The welded cabinet of an assembly cell needs five rails along its length, 100 a year. Each fits between 50.8 mm square posts or end rails 1,498.4 mm apart and lies flush with them; four of them hold side panels by M5 screws, at 693.8, 453.8 and 249.2 mm to the left of the rail's middle and 200.8 and 650.8 to the right, while the fifth only carries floor sheets. An upper rail takes up to 2 kN from the machine table and has a post under it, 373 left of the middle, which leaves a free span of 1,097.

Square tube, 50.8 with a 3 mm wall, continues the posts' faces and is sawn to 1,498.4. As a worst case, all 2 kN stands in the middle of the 1,097 span, which is also where a panel hole lies. The moment is 548 N m. With the hole taken out, the section modulus is about 7,300 mm³, so mild steel S235 sees 75 MPa.

A 3 mm wall would give an M5 screw fewer than four turns of thread. The five holes are therefore 7 mm, for blind rivet nuts, and countersunk to 8.5 so that the nuts' heads lie flush under the panel. They pass through one wall only.

All five rails are drilled alike in one jig. The floor rail's holes stay empty, which is simpler than keeping a second piece.

The part in build123d (millimetres):

```python
"""Long rail."""

import math
from functools import cache
from build123d import *

CENTRE = [(0, 0)]
FRAME_L = 1600
TUBE = 50.8
TUBE_WALL = 3
TUBE_R = 6
POST_X = (FRAME_L - TUBE) / 2
LONG_RAIL = FRAME_L - 2 * TUBE
MID_POST_X = -373
RIVET_NUTS, RIVET_HEAD = {5: (7, 11), 6: (9, 13)}, 0.75  # body and length; they give the thin tubes their threads
NARROW_X = (MID_POST_X - POST_X) / 2
WIDE_X = (MID_POST_X + POST_X) / 2
NARROW_SCREWS = (-120, 120)
WIDE_SCREWS = (-450, 0, 450)
LONG_RAIL_HOLES = [(NARROW_X + x, 0) for x in NARROW_SCREWS] + [(WIDE_X + x, 0) for x in WIDE_SCREWS]


def point(axis, level, u, v):
    return {"x": (level, u, v), "y": (u, level, v), "z": (u, v, level)}[axis]


def across(axis, level=0):
    """The sketch plane across an axis, at a level on it."""
    return {"x": Plane.YZ.offset(level), "y": Plane.XZ.offset(-level), "z": Plane.XY.offset(level)}[axis]


def slab(w, h, start, end, at=CENTRE, axis="z", radius=0, bevel=0, mode=Mode.ADD):
    """Rectangles with round or bevelled corners, extruded between two levels."""
    with BuildSketch(across(axis, (start + end) / 2)) as outline:
        with Locations(*at):
            Rectangle(w, h)
        if radius:
            fillet(outline.vertices(), radius)
        if bevel:
            chamfer(outline.vertices(), bevel)
    extrude(outline.sketch, amount=abs(end - start) / 2, both=True, mode=mode)


def pocket(w, h, start, end, at=CENTRE, axis="z", radius=0):
    slab(w, h, start, end, at, axis, radius, mode=Mode.SUBTRACT)


def boss(d, start, end, at=CENTRE, axis="z", mode=Mode.ADD):
    with Locations(*[across(axis, (start + end) / 2).location * Pos(u, v) for u, v in at]):
        Cylinder(d / 2, abs(end - start), mode=mode)


def holes(d, start, end, at=CENTRE, axis="z"):
    boss(d, start, end, at, axis, Mode.SUBTRACT)


def countersinks(d, under, mouth, toward, at=CENTRE, axis="z"):
    """90 degree cones from d at the mouth to the diameter under it."""
    way = Vector(point(axis, math.copysign(1, toward - mouth), 0, 0))
    with Locations(*[Plane(point(axis, mouth, u, v), z_dir=way) for u, v in at]):
        Cone(d / 2, under / 2, (d - under) / 2, align=(Align.CENTER, Align.CENTER, Align.MIN), mode=Mode.SUBTRACT)


def square_tube(length, axis):
    slab(TUBE, TUBE, -length / 2, length / 2, axis=axis, radius=TUBE_R)
    pocket(TUBE - 2 * TUBE_WALL, TUBE - 2 * TUBE_WALL, -length / 2, length / 2, axis=axis, radius=TUBE_R - TUBE_WALL)


def rivet_nut_holes(size, at):
    d, _ = RIVET_NUTS[size]
    holes(d, 0, TUBE, at)
    countersinks(d + 2 * RIVET_HEAD, d, TUBE / 2, 0, at)


@cache
def make_long_rail():
    with BuildPart() as rail:
        square_tube(LONG_RAIL, "x")
        rivet_nut_holes(5, LONG_RAIL_HOLES)
    return rail.part


result = make_long_rail()
```
